The gantry of a plate-forming robot runs on two floor tracks. Design the bed that carries one half of a track; two identical beds lie end to end, and either end may be the outer one. We need 20 a year.

Measure from the bed's mid-length and the rail's centre line. The rail is 45 mm wide, with M12 screws every 105 mm, the first 52.5 mm from mid-length. An end stop takes M12 screws at 970 and 997.5 mm. Beside the rail lies a rack on the same level: its back is 169 mm from the rail's centre, with M8 screws 181 mm out at 0, ±420 and ±840 mm. Rail and rack each run in one length across the joint of the two beds, and must lie straight without measuring.

One carriage block presses with up to 35 kN over 170 mm. The blocks reach 60 mm to each side of the rail's centre line, and the carriage's plate passes 55 mm over the bed's top. The concrete floor is uneven and takes M20 anchors where you want them. Our mill takes 2.4 m.

Two things decide this bed: it must give rail and rack a straight datum, and it must be levelled on a poor floor. I saw it from 380 × 40 mm S355 bar, 2,100 mm long, which the mill can take.

Two rebates, 3 mm deep, are milled along the whole length in one set-up. One side of each is the datum that the rail or the rack's back is pushed against, so the two are parallel as milled. That holds within one bed. The anchor holes leave each bed 1 mm of play each way, so two beds that lie askew, with their outer anchors 900 mm from mid-length, could be up to 2 × 1,050 / 900 = 2.3 mm out of line at the joint: before grouting, push the rail datums of both against one straightedge across the joint, and level their rebates to it. The rail's rebate is 10 mm wider than the rail, which leaves room to push it over.

The 37 mm under the rebates takes blind M12 threads 19 mm deep. Six 22 mm holes pass the M20 anchors, 90 and 135 mm from the rail's centre line and so clear of the blocks. Anchors and levelling screws must end less than 50 mm over the bed, as the carriage passes above them. Beside each anchor, an M16 thread takes a levelling screw; grout then fills the gap. Under one block the grout sees 35,000 / (170 × 380) = 0.54 MPa on average. The rail stands 70 mm off the bed's middle, so more of it falls under the rail: spread over only 45 + 2 × 37 = 119 mm, it is 35,000 / (170 × 119) = 1.7 MPa. Machine grout bears 30 MPa or more.

The holes for rail, rack and end stop are symmetrical about mid-length, so one drawing serves all four places.

The part in CadQuery (millimetres):

```python
"""Track bed. The origin is the middle of the bar: the rail's centre line runs at y = 70, the rack lies toward -y, and the top is at z = 20."""

import cadquery as cq

X_TRAVEL = 1200
THREAD_PITCH = {8: 1.25, 12: 1.75}
TAP_DRILL = {8: 6.8, 12: 10.2}
CLEARANCE = {20: 22}


def row(pitch, count, y=0.0):
    return [((k - (count - 1) / 2) * pitch, y) for k in range(count)]


def spread(points, *centres):
    """The pattern of points about each centre."""
    return [(x + cx, y + cy) for cx, cy in centres for x, y in points]


RAIL_WIDTH = 45
RAIL_PITCH = 105
RACK_PITCH = 420
BLOCK_LENGTH = 170
RACK_BACK = 26
RACK_SCREW_Y = 12 - RACK_BACK
ABSORBER_STROKE = 50
ABSORBER_FRONT = 57
PLUNGER_BUTTON = (25, 20)
PINION_R = 3 * 30 / 2  # module 3, 30 teeth
MODULE, REBATE = 2100, 3  # a rail lies on two beds, which the mill can take, in a rebate whose side is its datum
BED_WIDTH, BED_THICK, BED_Y = 380, 40, -70
ANCHORS = [p for y in (-65, 160) for p in row(900, 3, y)]  # beside each, a thread for the screw that levels the bed before it is grouted
X_BLOCKS, X_DRIVE = 640, -240  # the blocks along the rail from the carriage's middle, and the pinion across from the rail's centre line
STOP_BLOCK = (90, RAIL_WIDTH, 96)
STOP_SCREWS = [(15, 0), (42.5, 0)]
STOP_WALL = 28
STRIKER = BLOCK_LENGTH / 2 + 15  # the carriage's plate reaches past its blocks, and meets the buffers first
ABSORBER_REACH = ABSORBER_FRONT + ABSORBER_STROKE + PLUNGER_BUTTON[1]
STOP_X = X_TRAVEL + X_BLOCKS + STRIKER + ABSORBER_REACH + STOP_WALL - STOP_BLOCK[0]  # the end stop's toe, from the track's middle

BED_FLOOR = BED_THICK / 2 - REBATE
BED_RACK = X_DRIVE + PINION_R - BED_Y


def rail_holes(y=0.0):
    """In one module: for the rail, and for an end stop at whichever end is the outer one."""
    return row(RAIL_PITCH, MODULE // RAIL_PITCH, y) + row(2 * (STOP_X + STOP_SCREWS[0][0]) - MODULE, 2, y)


def rack_holes(y):
    """In one module, for a rack whose pitch line lies at y and whose teeth point to -y."""
    return row(RACK_PITCH, MODULE // RACK_PITCH, y - RACK_SCREW_Y)


def rebate(datum, other):
    """All along a module, between two values of y."""
    return (
        cq.Workplane("XY", origin=(0, (datum + other) / 2, BED_FLOOR))
        .rect(MODULE + 20, abs(other - datum))
        .extrude(REBATE + 0.5)
    )


def tapped(points, m, thread):
    """The room that a drill and its tap leave, down from the rebates' floor."""
    r, d = m / 2, TAP_DRILL[m]
    depth = thread + 3 * THREAD_PITCH[m]
    body = (
        cq.Workplane("XZ")
        .polyline([(0, 0), (r, 0), (r, -thread), (d / 2, -thread), (d / 2, -depth), (0, -depth - 0.3 * d)])
        .close()
        .revolve(360, (0, 0, 0), (0, 1, 0))
        .val()
    )
    return (
        cq.Workplane("XY", origin=(0, 0, BED_FLOOR))
        .pushPoints(points)
        .eachpoint(lambda loc: body.moved(loc), useLocalCoordinates=True)
    )


result = (
    cq.Workplane("XY")
    .box(MODULE, BED_WIDTH, BED_THICK)
    .faces(">Z")
    .workplane(origin=(0, 0, 0))
    .pushPoints(ANCHORS)
    .hole(CLEARANCE[20])
    .pushPoints(spread(ANCHORS, (60, 0)))
    .hole(16)
    .cut(rebate(-BED_Y - RAIL_WIDTH / 2, -BED_Y + RAIL_WIDTH / 2 + 10))
    .cut(rebate(BED_RACK + RACK_BACK, -BED_WIDTH / 2 - 3))
    .cut(tapped(rail_holes(-BED_Y), 12, 19))
    .cut(tapped(rack_holes(BED_RACK), 8, 18))
)
```
